Two a year of the left side of a cat-shaped walking robot. Coordinates are (rearward, up) from the floor, midway between the crank axes; depths are from the inner face.

- Stands on a plate at height 18, which runs from -96.5 to 80, where the back panel's underside meets it; screws 3 x 16 rise through its 3 mm at -61, 0, 68, depth 6.25.
- Face leans 27° back from (-97, 18), back panel 29° forward from (89, 44). M4 cap screws at (-75.5, 48), (-55.8, 86.8), (82.1, 43.7), (53.5, 95.3).
- At (±37.5, 34): 17 mm bearings, 14 mm pulley hubs inside, and outer plates at depth 12.5 with screws on a 22 mm square and 24 apart vertically. Set screws at depth 3, keyed from below.
- Dowels, 4 mm, at (±10, 34), 6.5 deep.
- Ear panel round (0, 143.5) R19.5 and (±21.5, 121) R10, with a 45° shoulder, and 3.5 mm edge screws at (±37.1, 135.5), 27° downward.
- Front pad screws at (-81, 36), (-72, 24).
- Landings: 900 N a bearing. Keep it light.

Many seats at odd angles and only two a year point to printing; PETG gives some toughness. The bearing plates fix the wall at 12.5 mm thick, which also holds screws driven up through its middle.

The two bearing bores go right through at 17.03 mm, so each takes the pulley's hub behind the bearing. They and one dowel hole are reamed. The second dowel has a slot, so the pair sets the wall's height and angle without binding. A 3 mm hole from below meets each bore for the set-screw key.

Face and back bolts sit in 6 mm deep counterbores, clear of whatever moves outside. The ear's window has a matching 45° shoulder, so a side blow presses the panel into the wall rather than loading its screws.

The top is an R30 ear, tangent to both slopes. Two outside pockets, 10 mm deep, take out about 24 cm³ and leave a 2.5 mm skin against splinters.

CAD program (FreeCAD, mm):

```python
"""Left wall."""

import math

import FreeCAD as App
import Part
from FreeCAD import Vector

SIDES = (1, -1)  # the signs of a mirrored pair


def sin(angle):
    return math.sin(math.radians(angle))


def cos(angle):
    return math.cos(math.radians(angle))


def tan(angle):
    return math.tan(math.radians(angle))


def polar(radius, angle):
    return radius * cos(angle), radius * sin(angle)


CLEAR_M4 = 4.5
CBORE_M4 = 7.6
PILOT_22 = 1.8
PILOT_29 = 2.4
LEAD_IN = 0.5
PRINT_GAP = 0.2
SLIDE = 0.03  # a seat that only locates is so much over
BAY = 70  # half the width between the side walls
WALL_T = 12.5
FLOOR_Z = 15
FLOOR_T = 3
FLOOR_FRONT = -96.5
FLOOR_TOP = FLOOR_Z + FLOOR_T
CHIN_Y = -97
FACE_LEAN, BACK_LEAN = 27, 29
EAR_R = 30
EAR_Z = FLOOR_TOP + (-CHIN_Y - EAR_R / cos(FACE_LEAN)) / tan(FACE_LEAN)
KNEE_Z, HEEL_Y = 44, 80  # where the back turns under, and where it meets the floor plate


def face_y(z):
    return CHIN_Y + (z - FLOOR_TOP) * tan(FACE_LEAN)


def back_y(z):
    return EAR_R / cos(BACK_LEAN) + (EAR_Z - z) * tan(BACK_LEAN)


def face_point(s, depth):
    """The side view of a point s up the face and so deep behind it."""
    return (CHIN_Y + s * sin(FACE_LEAN) + depth * cos(FACE_LEAN),
            FLOOR_TOP + s * cos(FACE_LEAN) - depth * sin(FACE_LEAN))


def back_point(s, depth):
    """The side view of a point s up the back from the knee and so deep inside it."""
    return (back_y(KNEE_Z) - s * sin(BACK_LEAN) - depth * cos(BACK_LEAN),
            KNEE_Z + s * cos(BACK_LEAN) - depth * sin(BACK_LEAN))


CRANK_Y = 37.5
CRANK_Z = 34
WALL_EDGE, KNEE_R = 1.2, 4
POCKET_DEPTH = 10
FRONT_POCKET = [(-49, 65), (2, 65), (2, 87), (-49, 87)]
REAR_POCKET = [(20, 55), (76, 55), (20, 103)]
FRONT_POCKET_R, REAR_POCKET_R = 1.5, 6
KEY_WAY = 3  # from below to the pulleys' set screws
BOLT_SINK = 6  # counterbores of the face and back bolts
FACE_BOLT_S, FACE_BOLT_DEPTH = (36.5, 80), 5.5
BACK_BOLT_S, BACK_BOLT_DEPTH = (3, 62), 6
FACE_BOLTS = [face_point(s, FACE_BOLT_DEPTH) for s in FACE_BOLT_S]
BACK_BOLTS = [back_point(s, BACK_BOLT_DEPTH) for s in BACK_BOLT_S]
WALL_SCREW_Y, WALL_SCREW = (-61, 0, 68), (3, 16)  # from below
EAR_SCREW_Z, EAR_SCREW = 135.5, (3.5, 30)
PANEL_TOP = (143.5, 19.5)  # height and radius of its crown
PANEL_CORNER = (21.5, 121, 10)
PANEL_LAND, PANEL_STEP = 1, 1.5  # the shoulder that takes a blow from the side
PANEL_GAP = 0.15
PAD_SCREWS = [(-81, 36), (-72, 24)]
PLATE_HOLES = 22
PLATE_SIDE_HOLES = 24
SHAFT_BEARING = (6, 17, 6, 8.7)
BRACKET_X = 48.5
DOWEL, DOWEL_Y = (4, 28), (-10, 10)
PULLEY_X = 56.6
PULLEY_L = 20.2
PULLEY_HUB = (14, 7.5)
KEY_X = PULLEY_X + PULLEY_L - PULLEY_HUB[1] / 2


def joined(arcs):
    """The face inside a ring of arcs and the lines between them."""
    edges = []
    for before, after in zip(arcs, arcs[1:] + arcs[:1]):
        edges.append(before.toShape())
        edges.append(Part.LineSegment(before.EndPoint, after.StartPoint).toShape())
    return Part.Face(Part.Wire(edges))


def lobes(*circles):
    """The outline round circles (u, v, r), listed anticlockwise: their arcs, and the tangents between them."""
    touch = []
    for (u0, v0, r0), (u1, v1, r1) in zip(circles, circles[1:] + circles[:1]):
        touch.append(math.degrees(math.atan2(v1 - v0, u1 - u0) - math.acos((r0 - r1) / math.hypot(u1 - u0, v1 - v0))))
    arcs = []
    for k, (u, v, r) in enumerate(circles):
        start, sweep = touch[k - 1], (touch[k] - touch[k - 1]) % 360
        arcs.append(Part.Arc(*[Vector(u, v, 0) + Vector(*polar(r, start + t * sweep), 0) for t in (0, 0.5, 1)]))
    return joined(arcs)


def corner_arc(before, corner, after, r):
    """The arc of radius r that rounds a corner between two other points."""
    a = (before - corner).normalize()
    b = (after - corner).normalize()
    half = math.degrees(a.getAngle(b)) / 2
    middle = (a + b).normalize() * (r / sin(half) - r)
    reach = r / tan(half)
    return Part.Arc(corner + a * reach, corner + middle, corner + b * reach)


def rounded(corners, r):
    """A polygon with rounded corners."""
    points = [Vector(u, v, 0) for u, v in corners]
    return joined([corner_arc(points[k - 1], p, points[(k + 1) % len(points)], r) for k, p in enumerate(points)])


def hole(d, depth, u, v):
    """A hole from the wall's upper side."""
    return Part.makeCylinder(d / 2, depth, Vector(u, v, WALL_T), Vector(0, 0, -1))


PLATE_SCREWS = [(u * PLATE_HOLES / 2, v * PLATE_HOLES / 2) for u in SIDES for v in SIDES]
PLATE_SIDE_SCREWS = [(0, v * PLATE_SIDE_HOLES / 2) for v in SIDES]


def panel_outline(gap=0):
    u, v, r = PANEL_CORNER
    return lobes((0, PANEL_TOP[0], PANEL_TOP[1] + gap), (-u, v, r + gap), (u, v, r + gap))


def panel_blank(gap=0):
    """Stepped at 45 degrees behind its inner face; with a gap, the window that it seats in."""
    land = PANEL_LAND + gap
    blank = panel_outline(gap + PANEL_STEP / 2).extrude(Vector(0, 0, WALL_T - land))
    blank = blank.makeChamfer(PANEL_STEP, [e for e in blank.Edges if e.CenterOfMass.z < 0.01])
    blank = blank.translated(Vector(0, 0, land))
    return blank.fuse(panel_outline(gap - PANEL_STEP / 2).extrude(Vector(0, 0, land))).removeSplitter()


crown = [Vector(u, EAR_Z + v, 0) for u, v in (polar(EAR_R, BACK_LEAN), polar(EAR_R, 90), polar(EAR_R, 180 - FACE_LEAN))]
heel = Vector(HEEL_Y, FLOOR_TOP, 0)
knee = corner_arc(heel, Vector(back_y(KNEE_Z), KNEE_Z, 0), crown[0], KNEE_R)
outline = Part.makePolygon([crown[2], Vector(CHIN_Y, FLOOR_TOP, 0), heel, knee.StartPoint]).Edges
outline += [
    knee.toShape(),
    Part.LineSegment(knee.EndPoint, crown[0]).toShape(),
    Part.Arc(*crown).toShape(),
]
wall = Part.Face(Part.Wire(outline)).extrude(Vector(0, 0, WALL_T))
wall = wall.makeFillet(WALL_EDGE, [e for e in wall.Edges
                                   if e.CenterOfMass.z > WALL_T - 0.01 and e.CenterOfMass.y > FLOOR_TOP + 1])
# its tip ends flush with the floor plate
wall = wall.cut(Part.makeBox(10, 40, WALL_T + 2, Vector(FLOOR_FRONT - 10, 0, -1)))

for pocket in (rounded(FRONT_POCKET, FRONT_POCKET_R), rounded(REAR_POCKET, REAR_POCKET_R)):
    wall = wall.cut(pocket.extrude(Vector(0, 0, POCKET_DEPTH)).translated(Vector(0, 0, WALL_T - POCKET_DEPTH)))
wall = wall.cut(panel_blank(PANEL_GAP))
for s in SIDES:  # seats that centre the F606 bearings, and with them their plates
    wall = wall.cut(Part.makeCylinder((SHAFT_BEARING[1] + SLIDE) / 2, WALL_T + 2, Vector(s * CRANK_Y, CRANK_Z, -1)))
top = max(wall.Faces, key=lambda f: f.CenterOfMass.z)
wall = wall.makeChamfer(LEAD_IN, [e for w in top.Wires if not w.isSame(top.OuterWire) for e in w.Edges])

holes = []
for u, v in FACE_BOLTS + BACK_BOLTS:
    holes.append(hole(CLEAR_M4, WALL_T + 1, u, v))
    holes.append(hole(CBORE_M4, BOLT_SINK, u, v))
for u, v in PAD_SCREWS:
    holes.append(hole(PILOT_29, WALL_T - 2, u, v))
for s in SIDES:
    for u, v in PLATE_SCREWS:
        holes.append(hole(PILOT_29, WALL_T - 1.5, s * CRANK_Y + u, CRANK_Z + v))
    for u, v in PLATE_SIDE_SCREWS:
        holes.append(hole(PILOT_22, WALL_T - 5.5, s * CRANK_Y + u, CRANK_Z + v))
wall = wall.cut(holes)

# a hole and a slot for the bracket's dowels
dowel_depth = BRACKET_X + DOWEL[1] - BAY + 2
dowel_r = (DOWEL[0] + SLIDE) / 2
dowel_at = Vector(DOWEL_Y[0], CRANK_Z, 0)
slot_r = (DOWEL[0] + PRINT_GAP) / 2
slot = lobes((DOWEL_Y[1] - 1.5 / 2, CRANK_Z, slot_r), (DOWEL_Y[1] + 1.5 / 2, CRANK_Z, slot_r))
wall = wall.cut(Part.makeCylinder(dowel_r, dowel_depth, dowel_at))
wall = wall.cut(Part.makeCone(dowel_r + LEAD_IN, dowel_r, LEAD_IN, dowel_at))
wall = wall.cut(slot.extrude(Vector(0, 0, dowel_depth)))

for y in WALL_SCREW_Y:
    wall = wall.cut(Part.makeCylinder(PILOT_29 / 2, WALL_SCREW[1] - FLOOR_T + 1.5,
                                      Vector(y, FLOOR_TOP, WALL_T / 2), Vector(0, 1, 0)))
for s in SIDES:
    wall = wall.cut(Part.makeCylinder(KEY_WAY / 2, CRANK_Z - FLOOR_TOP,
                                      Vector(s * CRANK_Y, FLOOR_TOP, KEY_X - BAY), Vector(0, 1, 0)))

for s in SIDES:
    seat = Vector(s * face_y(EAR_SCREW_Z), EAR_SCREW_Z, WALL_T / 2)
    out = Vector(-s * cos(FACE_LEAN), sin(FACE_LEAN), 0)  # out of the wall's edge
    screw = Part.makeCylinder(EAR_SCREW[0] / 2 + 0.15, EAR_SCREW[1], seat, -out)
    sink = Part.makeCone(EAR_SCREW[0], 0, EAR_SCREW[0], seat, -out)
    head = Part.makeCylinder(EAR_SCREW[0], 2, seat, out)
    wall = wall.cut(screw.multiFuse([sink, head]))

result = wall.removeSplitter()
Part.show(result)
```
